Condensate from a centrifuge's cold chamber drips from an 8 mm pipe that ends 10 mm above the bench, and a user must be able to draw the water out sideways and empty it without tilting the machine. The catcher runs on two rails under the plinth, with lips 81 mm apart whose tops are 7 mm above the bench and side webs 88.6 mm apart. Measured from the middle of this bay, stops lie 50 mm inward with a 40 mm gap between them, the pipe is 11 mm inward, and a rounded bump on each web, 2 mm outward, narrows the half width to 43.6 mm and should hold the catcher lightly. It travels 130 mm, should fit either way round, and meets only water and wiping with 70% ethanol; yearly need 4,000.

Only 10 mm lies between bench and pipe, so the tray has to be wide and shallow. Its bottom runs 1 mm above the bench and its rim passes 1.5 mm under the pipe. A cavity of 95 x 77 x 6 mm holds about 43 mL to the brim.

Polypropylene stands water and ethanol, and it can flex again and again. I use that for the detents: a slot frees a strip 1.2 mm wide and 23 mm long on each side, with a nub in its middle. Passing the bump bends the strip by about 0.5 mm, a strain of 24 x 0.5 x 0.6 / 23² = 1.4%, which PP takes easily.

The tray is injection moulded with 1.5 mm walls. Both ends have the same 28 mm tab, which passes between the stops, so the tray works either way round. Cheeks under each tab give the fingers something to pinch.

The part in build123d (millimetres):

```python
"""Drip tray. The origin is the middle of the bay, level with the tops of the lips, 7 mm above the bench; x runs along the rails."""

from build123d import *

TRAY_L = 100
TRAY_W = 80
TRAY_TAB = (13, 28)
CUT = Mode.SUBTRACT

with BuildPart() as tray:
    with BuildSketch():
        RectangleRounded(TRAY_L, TRAY_W + 6.4, 3)
        RectangleRounded(TRAY_L + 2 * TRAY_TAB[0], TRAY_TAB[1], 2)  # a pull tab at each end: it works either way round
        with GridLocations(0, TRAY_W + 3.2, 1, 2):
            Circle(2.5)  # nubs, each on a strip that a slot frees to spring
        with GridLocations(0, TRAY_W + 2.8, 1, 2):
            SlotOverall(23, 1.2, mode=CUT)
    extrude(amount=1.5)
    with BuildSketch():
        RectangleRounded(TRAY_L - 2, TRAY_W, 5)
    extrude(amount=-6, taper=3)
    with BuildSketch(), GridLocations(0, TRAY_TAB[1] - 2, 1, 2):  # cheeks by which the tabs are pinched
        SlotOverall(TRAY_L + 2 * TRAY_TAB[0] - 4, 1.4)
    extrude(amount=-4, taper=1)
    with BuildSketch(Plane.XY.offset(1.5)):
        RectangleRounded(TRAY_L - 5, TRAY_W - 3, 3.5)
    extrude(amount=-6, taper=3, mode=CUT)
    fillet([edge for floor in tray.faces().filter_by(Plane.XY).sort_by(Axis.Z)[:2] for edge in floor.edges()], 1.5)

result = tray.part
```
